- Job: turns a motor's rotation into the swing of a walking toy's leg, at 47 to 94 rpm.
- Datum: the crank's axis, with distances measured outward from the toy's middle. All in mm.
- Drive: steel hexagon axle, 2.5 across flats, ending at 19.
- Inboard neighbour: gearbox face at 14.8.
- Driven piece: a polyamide rocker from 20.3 to 22.8, with a radial slot 3.2 wide. Its pivot is parallel to the axle and 14.4 away. It must swing 10° each way.
- Support: on one side of the toy, an open fork 6.7 wide, from 16.2 to 17.8, carries the crank.
- Load: the leg's clutch slips at 0.2 N·m about the rocker's pivot. The rocker also swings an arm and turns the head, whose clutches add 0.11 and 0.09 N·m there: 0.4 N·m in all.
- Quantity: 200,000 a year.

The swing sets the throw: 14.4 × sin 10° = 2.5 mm. The highest pin force comes when the pin is nearest the rocker's pivot, 11.9 mm away, and leg, arm and head are all forced at once: 0.4 N·m / 11.9 mm = 34 N. It acts 1.45 mm out from the disc. On a 3 mm pin that is 49 N·mm over 2.65 mm³, or 18 MPa, under a third of acetal's yield stress of about 65 MPa. Acetal also slides well on the polyamide rocker, so pin, disc and hub are one moulding.

The disc is 8.6 mm across and 1.6 mm thick. Seen along the axis, the pin overlaps the axle, so the hexagon bore is blind and leaves 1.1 mm of floor under the pin. The bore is 0.06 mm under the axle's size, for a press fit.

The hub is 6.4 mm across, to run in the supporting fork. Both sides of the toy use the same piece.

The part in CadQuery (millimetres):

```python
"""Crank."""

import math
import cadquery as cq

THIN = 1.6  # thickness of the disc
DRAFT = 0.7
LEAD_IN = 0.3  # chamfer on pegs and bores
STRIDE = 10
AXLE_AF = 2.5
AXLE_GRIP = 0.06
AXLE_L = 38
CRANK_REACH = 14.4
CRANK_R = round(CRANK_REACH * math.sin(math.radians(STRIDE)), 2)
CRANK_X, CRANK_HUB_D, PIN_D = (15, 20.1), 6.4, 3
ROCKER_X = (20.3, 22.8)


def hexagon(across_flats, turn=0):
    r = across_flats / 2 / math.cos(math.radians(30))
    angles = [math.radians(turn + 60 * k) for k in range(6)]
    return [(r * math.cos(a), r * math.sin(a)) for a in angles]


def make_crank():
    """Along z from the robot's middle; its pin lies toward +x."""
    low, high = CRANK_X
    crank = (
        cq.Workplane("XY", origin=(0, 0, low))
        .circle(CRANK_HUB_D / 2)
        .extrude(high - THIN - low, taper=-DRAFT)
    )
    disc = (
        cq.Workplane("XY", origin=(0, 0, high - THIN))
        .circle(CRANK_R + PIN_D / 2 + 0.3)
        .extrude(THIN)
    )
    pin = (
        cq.Workplane("XY", origin=(CRANK_R, 0, high))
        .circle(PIN_D / 2)
        .extrude(ROCKER_X[1] + 0.4 - high)
        .faces(">Z")
        .edges()
        .chamfer(LEAD_IN)
    )
    bore = (
        cq.Workplane("XY", origin=(0, 0, low - 1))
        .polyline(hexagon(AXLE_AF - AXLE_GRIP, 30))
        .close()
        .extrude(AXLE_L / 2 - (low - 1))
    )
    mouth = (
        cq.Workplane("XY", origin=(0, 0, low))
        .circle((AXLE_AF - 0.1) / 2 + LEAD_IN)
        .extrude(LEAD_IN, taper=45)
    )
    return crank.union(disc).union(pin).cut(bore).cut(mouth)


result = make_crank()
```
